On a sextant, this piece rides along the curved limb with the index arm until it is clamped, and the arm is then finely set against it. Radii are from the pivot and heights from the limb's top. The limb is 3.5 mm thick, with its outer edge at 180.5 mm. An M4 screw from below presses a loose shoe, 4.8 mm across and 2 mm thick, against the limb at radius 177.9 mm with up to 127 N; the shoe must not fall out. A guide on the arm surrounds the block from radius 186.05 mm. In it a screw tip and a sprung plunger (9 N) face each other 5 mm apart, at radius 190 mm and 5 mm down, 13.7 mm to one side of the arm's centreline; the clamp is 8.7 mm to the other. A plate on the arm, 2.7 mm up, needs support beyond radius 182 mm. Inside that, 2.5 mm is free above the limb. The block stands in a window in the arm, 38 mm wide and centred on the arm's centreline, and the fine setting moves the arm up to 2.5 mm either way against it. Sea air; 200 a year.

The block has to wrap the limb's edge, so it is a C milled from C360 brass bar. Its mouth is 3.8 mm high, which leaves 0.3 mm under the limb, and its inner wall runs at 180.55 mm, 0.05 mm off the limb's edge.

The upper lip is 2.1 mm thick, to pass under the 2.5 mm limit. The lower jaw is 7.5 mm deep: 2 mm for a 5 mm shoe pocket and 5.5 mm for the M4 thread. With only 0.3 mm between pocket and limb, the 2 mm shoe can't escape. The lip is notched above the pocket so that the cutter can reach it. If half the clamping force falls on the short piece of lip beside the notch, at its very tip, the stress is still under 90 MPa.

A tongue 5 mm wide reaches out to 194 mm, past the screw's axis, and fills the space between tip and plunger. A rail along the outer edge stands 2.65 mm high and carries the plate with 0.05 mm of play.

The part in CadQuery (millimetres):

```python
"""Sliding block. The pivot is the z axis and the limb lies toward -x.
z = 0 is the arm's underside, 0.2 mm above the limb's top."""

from math import cos, radians, sin
import cadquery as cq

LIMB_OUT = 180.5
ARM_GAP = 0.2
ARM_T = 2.5
SLIDE_R, SLIDE_PLAY, BLOCK_HALF, LIP_IN, LIP_TOP = 186, 0.05, 5, 176, 1.9
RAIL_TOP = ARM_T - SLIDE_PLAY  # the vernier plate rides on this, and keeps the vernier off the scale
JAW_IN, JAW_TOP, JAW_T = 173.5, -4, 7.5
SHOE_T = 2
SHOE_POCKET = 5
CLAMP_R = 177.9
CLAMP_ANGLE = 2.8
TONGUE_OUT = 194
TONGUE_Y = 13.7
TONGUE_W = 5
TONGUE_LOW = -8.7


def polar(radius, angle):
    return -radius * cos(radians(angle)), -radius * sin(radians(angle))


def sector(inner, outer, half, bottom, top):
    return (
        cq.Workplane("XY", origin=(0, 0, bottom))
        .moveTo(*polar(inner, half))
        .lineTo(*polar(outer, half))
        .threePointArc((-outer, 0), polar(outer, -half))
        .lineTo(*polar(inner, -half))
        .threePointArc((-inner, 0), polar(inner, half))
        .close()
        .extrude(top - bottom)
    )


CLAMP_AT = polar(CLAMP_R, CLAMP_ANGLE)

lip = sector(LIP_IN, SLIDE_R, BLOCK_HALF, JAW_TOP, LIP_TOP).cut(
    cq.Workplane("XY", origin=(0, 0, JAW_TOP))
    .circle(LIMB_OUT + SLIDE_PLAY)
    .extrude(-ARM_GAP - JAW_TOP)
)

jaw = sector(JAW_IN, SLIDE_R, BLOCK_HALF, JAW_TOP - JAW_T, JAW_TOP)

tongue = cq.Workplane("XY", origin=(-TONGUE_OUT, TONGUE_Y - TONGUE_W / 2, TONGUE_LOW)).box(
    TONGUE_OUT - (SLIDE_R - 3), TONGUE_W, RAIL_TOP - TONGUE_LOW, centered=False
)
rail = (
    sector(SLIDE_R - 3, SLIDE_R, BLOCK_HALF, TONGUE_LOW, RAIL_TOP)
    .union(tongue)
    .edges("|Z")
    .edges(
        cq.selectors.NearestToPointSelector(
            (-SLIDE_R, TONGUE_Y - TONGUE_W / 2, (TONGUE_LOW + RAIL_TOP) / 2)
        )
    )
    .fillet(2.1)
)

# the lip is notched for the drill
notch = (
    cq.Workplane("XY", origin=(0, 0, JAW_TOP))
    .center(*polar(CLAMP_R - 5, CLAMP_ANGLE))
    .slot2D(2 * 5 + SHOE_POCKET, SHOE_POCKET, CLAMP_ANGLE)
    .extrude(LIP_TOP - JAW_TOP)
)

result = (
    lip.union(jaw)
    .union(rail)
    .cut(notch)
    .copyWorkplane(cq.Workplane("XY", origin=(0, 0, JAW_TOP)))
    .pushPoints([CLAMP_AT])
    .cboreHole(4, SHOE_POCKET, SHOE_T)
)
```
